- Front half of a drone's camera ball; it tilts with the camera.
- Datum: ball centre; x the tilt axis, y along the lens, z up.
- Inside, a fixed arch reaches 36.7 mm from the centre. Its neck, 15.8 mm thick, leaves at the top; as the lens rises 30°, the neck comes 30° toward it.
- A metal frame inside ends at y = 25.5 with two M2 threads at x = ±12.
- The lens barrel, 15 mm across, turns in the middle.
- A pull-off hood with the window has a 29.6 mm spigot, 7 mm long, with an O-ring for a 30 mm bore. Its 39 mm shoulder seats at y = 39.
- The rear half meets it at y = 0, with 4.4 mm pilots, 1.2 mm long, at (±21, -22) for 2.2 mm tapping screws from the front.
- The aircraft's belly is 44 mm above the centre.
- Two strips of bristles, stuck to the ball's outside, cover the neck's slot and part round the neck.
- Rain. 60 a year.

A shell with a cup inside a snout has hollows no simple mould releases, and 60 a year suits printing in PA12. The half sphere is 39 mm in radius with a 1.6 mm wall. That clears the arch by 0.7 mm inside and the belly by 5 mm.

A 2 mm bulkhead rests on the frame at y = 25.5, with two screw holes and a 17 mm hole that leaves the lens 1 mm all round. In front of it a 30 mm bore takes the hood's O-ring, with a tapered mouth so the ring slides in uncut. Pulling the hood bares the screws.

The snout is hollow round this cup. It forms a gutter that keeps water off the window when the lens looks down, and a 2.5 mm hole near its end drains it. The neck's slot is 17.3 mm wide. Two bosses take the pilots, with screw seats 4 mm from the joint.

The part in FreeCAD (millimetres):

```python
"""Ball front. The snout is hollow round the hood's cup: a gutter with a drain, which keeps water off the window when the lens looks down."""

import math
import FreeCAD as App
import Part
from FreeCAD import Vector

M2 = 2
CLEAR = {M2: 2.3}
LEAD_IN = 0.3
SPIGOT_LEAD = 0.8
BALL_R = 39
BALL_WALL = 1.6
TILT_RANGE = (-90, 30)
SNOUT = ((26, 28.5), (21, 39))  # radius and distance of its root and its end
SNOUT_BORE, SNOUT_WALL, BULKHEAD_T, LENS_HOLE = 30, 1.3, 2, 17
DRAIN_D, DRAIN_Y = 2.5, (-6, 36.3)  # y of the rear half's drain, for the lens level, and of this half's, for the lens straight down
BALL_BOSS_AT, BALL_BOSS_D, BALL_SEAT, BALL_BORE = ((-21, -22), (21, -22)), 7.6, 4, 4.6
BALL_PILOT_L = 1.2
BALL_SCREW_HOLE = 2.5
NECK_SLOT = 17.3
CRADLE_FRONT = 25.5
CRADLE_SCREW_X = 12
LENS_AXIS = Vector(0, 1, 0)


def polar(radius, angle):
    a = math.radians(angle)
    return radius * math.cos(a), radius * math.sin(a)


def rod(diameter, length, x=0, y=0, z=0):
    """A cylinder along the lens axis, from y toward the front."""
    return Part.makeCylinder(diameter / 2, length, Vector(x, y, z), LENS_AXIS)


def neck_slot():
    """The room that the neck sweeps in the ball over the whole tilt."""
    first, last = 90 - TILT_RANGE[1], 90 - TILT_RANGE[0]
    x = -NECK_SLOT / 2
    corners = [Vector(x, 0, 0)]
    corners += [Vector(x, *polar(2 * BALL_R, a)) for a in (first, (first + last) / 2, last)]
    slot = Part.Face(Part.makePolygon(corners + corners[:1])).extrude(Vector(NECK_SLOT, 0, 0))
    for angle in (first, last):
        slot = slot.fuse(Part.makeCylinder(NECK_SLOT / 2, 2 * BALL_R, Vector(0, 0, 0), Vector(0, *polar(1, angle))))
    return slot.removeSplitter()


def half_ball():
    """The hollow half sphere toward the lens, with its two screw bosses."""
    room = Part.makeSphere(BALL_R - BALL_WALL, Vector(0, 0, 0), LENS_AXIS, 0, 90, 360)
    for x, z in BALL_BOSS_AT:
        room = room.cut(rod(BALL_BOSS_D, BALL_R, x, 0, z))
    return Part.makeSphere(BALL_R, Vector(0, 0, 0), LENS_AXIS, 0, 90, 360).cut(room)


(root_r, root_y), (tip_r, tip_y), wall = *SNOUT, SNOUT_WALL

# the ball, open at the front, and the hollow snout
front = half_ball().cut(rod(SNOUT_BORE, 2 * BALL_R))
front = front.fuse(Part.makeCone(root_r, tip_r, tip_y - root_y, Vector(0, root_y, 0), LENS_AXIS)).removeSplitter()
front = front.cut(Part.makeCone(root_r - wall / 2, tip_r - wall / 2, tip_y - root_y, Vector(0, root_y - wall, 0), LENS_AXIS))

# the hood's cup, with the bulkhead at its bottom
front = front.fuse(rod(SNOUT_BORE + 2 * wall, tip_y - CRADLE_FRONT, y=CRADLE_FRONT)).removeSplitter()
front = front.cut(rod(LENS_HOLE, 2 * BALL_R))
front = front.cut(Part.makeCylinder(DRAIN_D / 2, BALL_R, Vector(0, DRAIN_Y[1], -SNOUT_BORE / 2 - 2 * wall), Vector(0, 0, -1)))
front = front.cut(rod(SNOUT_BORE, BALL_R, y=CRADLE_FRONT + BULKHEAD_T))
for x in (-CRADLE_SCREW_X, CRADLE_SCREW_X):
    front = front.cut(rod(CLEAR[M2], BALL_R, x))
front = front.cut(Part.makeCone(SNOUT_BORE / 2, SNOUT_BORE / 2 + SPIGOT_LEAD, 2 * SPIGOT_LEAD,
                                Vector(0, tip_y - 2 * SPIGOT_LEAD, 0), LENS_AXIS))

front = front.cut(neck_slot())

# the ball's screws
for x, z in BALL_BOSS_AT:
    front = front.cut(rod(BALL_SCREW_HOLE, BALL_R, x, 0, z))
    front = front.cut(rod(BALL_BORE, BALL_PILOT_L + LEAD_IN, x, 0, z))
    front = front.cut(rod(BALL_BORE, BALL_R, x, BALL_SEAT, z))

result = front.removeSplitter()
Part.show(result)
```
